The stirring head of a water bath needs a floor that carries its wet and dry parts. Datum: centre of the underside; y to the rear, z up.

- Stands on a deck and covers its opening, whichever of two ways it faces: x -52.5 to 45.5, y -60.5 to 37.5. The opening's corners are rounded, by 32 mm at the front left and at least 16 mm at the rear right, so the deck reaches under both fixings.
- Two M4 fixings to the deck at (-47, -55) and (42, 37), up to 220 N each.
- 6 mm shaft at (0, -12); a seal lip runs on the underside.
- Motor bracket: M3 at (±14, -55) and (±14, 31).
- Float switch: 8 mm stem at (28, -37).
- Heater: M3 screws at (34, -22.5) and (34, 26.5); terminals fill 12.2 x 38.5 about (34, 2).
- Guard, from below: M3 at (-39.5, -34), (-39.5, 5), (18.5, -19), (18.5, 5).
- Earth: M4 at (10, 46).
- Back plate: M3 at x ±30, z 41, on y = 63. Side screws: M3 at y -44, z 42, on x = ±55.5.
- Hood's lower edge: z 28.
- Steam below; motor air enters at the rear.
- 2,000 a year.

Everything here hangs from one floor over steam, so I make floor and walls from a single blank: 1.2 mm stainless 304, laser-cut, folded and polished. The cuts cost no tooling, which suits so many holes.

The floor is 111 x 126 mm and overlaps the deck opening on all sides. Side and rear walls rise 50 mm to reach their screws. The front wall leans out by 9° and ends at 31 mm, 3 mm above the hood's edge, so no gap shows.

Studs and nuts are pressed into the sheet, so nobody has to hold their far side: the guard's screws are driven from below, and the motor bracket's nuts are tightened from above. The shaft hole is 7 mm, leaving 0.5 mm all round, and the flat underside round it serves the seal. A 13 x 40 mm window with 3 mm corners passes the heater's terminals.

Fourteen slots of 2.5 x 18 mm in the rear wall let the motor's air in, away from the steam.

The model, in CadQuery:

```python
"""Base."""

from math import cos, radians, sin, tan
import cadquery as cq

PLATE = 1.2
CLEAR = {3: 3.4, 4: 4.5}
CLINCH = {3: 4.2, 4: 5.4}  # holes for self-clinching nuts and standoffs
HEAD_STUDS = [(-47, -55), (42, 37)]  # on a diagonal, so that a push on the head can't lever the deck up
BASE_X, BASE_FRONT, BASE_REAR, BASE_H, PLINTH_H, PLINTH_LEAN = 55.5, -63, 63, 50, 28, 9
SIDE_SCREW = (-44, 42)
REAR_SCREWS = [(-30, 41), (30, 41)]
VENT_W, VENT_PITCH = 2.5, 7
BASE_EARTH = (10, 46)
SHAFT_Y = -12
SHAFT_D = 6
BRACKET_STUDS = [(x, y) for x in (-14, 14) for y in (-43, 43)]  # about the shaft
GUARD_SCREWS = [(-39.5, -34), (-39.5, 5), (18.5, -19), (18.5, 5)]
FLOAT_AT = (28, -37)
STEM_D = 8
SHEATH_D = 6
HEATER_PLATE_AT = (34, 2)
HEATER_WINDOW = (13, 40)
HEATER_SCREWS = [(34, -22.5), (34, 26.5)]

t, lean = PLATE, tan(radians(PLINTH_LEAN))
bend = tan(radians(45 - PLINTH_LEAN / 2))
start, end = BASE_FRONT + 2 * t * bend, BASE_REAR - 2 * t

# side walls
side = (
    cq.Workplane("YZ", origin=(BASE_X, 0, 0))
    .polyline([(BASE_FRONT, 2 * t), (BASE_REAR, 2 * t), (BASE_REAR, BASE_H), (BASE_FRONT, BASE_H),
               (BASE_FRONT, PLINTH_H - 0.5), (BASE_FRONT - lean * (PLINTH_H - 2), PLINTH_H - 0.5)])
    .close()
    .extrude(-t)
)

# floor, folded up into the side walls
floor = (
    cq.Workplane("XZ", origin=(0, start, 0))
    .polyline([(-BASE_X, 10), (-BASE_X, 0), (BASE_X, 0), (BASE_X, 10),
               (BASE_X - t, 10), (BASE_X - t, t), (t - BASE_X, t), (t - BASE_X, 10)])
    .close()
    .extrude(start - end)
    .edges("|Y and >>Z[1]").fillet(t)
    .edges("|Y and <Z").fillet(2 * t)
)

# leaning front, and rear wall
front_y, front_z = BASE_FRONT - lean * (PLINTH_H + 3), PLINTH_H + 3
front_rear = (
    cq.Workplane("YZ", origin=(2 * t - BASE_X, 0, 0))
    .polyline([(front_y, front_z), (BASE_FRONT, 0), (BASE_REAR, 0), (BASE_REAR, BASE_H),
               (BASE_REAR - t, BASE_H), (BASE_REAR - t, t), (BASE_FRONT + t * bend, t),
               (front_y + t * cos(radians(PLINTH_LEAN)), front_z + t * sin(radians(PLINTH_LEAN)))])
    .close()
    .extrude(2 * (BASE_X - 2 * t))
    .edges("|X and >>Z[1]").fillet(t)
    .edges("|X and <Z").fillet(2 * t)
)

base = floor.union(front_rear).union(side).union(side.mirror("YZ"))

# holes in the floor
for places, d in (([(0, SHAFT_Y)], SHAFT_D + 1), ([FLOAT_AT], STEM_D + 0.4),
                  (HEATER_SCREWS, CLEAR[3]), (GUARD_SCREWS, CLINCH[3]), ([*HEAD_STUDS, BASE_EARTH], 4),
                  ([(x, y + SHAFT_Y) for x, y in BRACKET_STUDS], 3)):
    base = base.cut(cq.Workplane("XY").pushPoints(places).circle(d / 2).extrude(t))
base = base.cut(
    cq.Workplane("XY")
    .center(*HEATER_PLATE_AT)
    .rect(*HEATER_WINDOW)
    .extrude(t)
    .edges("|Z").fillet(SHEATH_D / 2)
)

# vents and screws in the rear wall
base = base.cut(
    cq.Workplane("XZ", origin=(0, BASE_REAR, 17))
    .rarray(VENT_PITCH, 1, 14, 1)
    .slot2D(18, VENT_W, 90)
    .extrude(t)
)
base = base.cut(
    cq.Workplane("XZ", origin=(0, BASE_REAR, 0))
    .pushPoints(REAR_SCREWS)
    .circle(CLINCH[3] / 2)
    .extrude(t)
)

# screw hole through both side walls
base = base.cut(
    cq.Workplane("YZ", origin=(-BASE_X - 1, 0, 0))
    .pushPoints([SIDE_SCREW])
    .circle(CLEAR[3] / 2)
    .extrude(2 * BASE_X + 2)
)

result = base
```
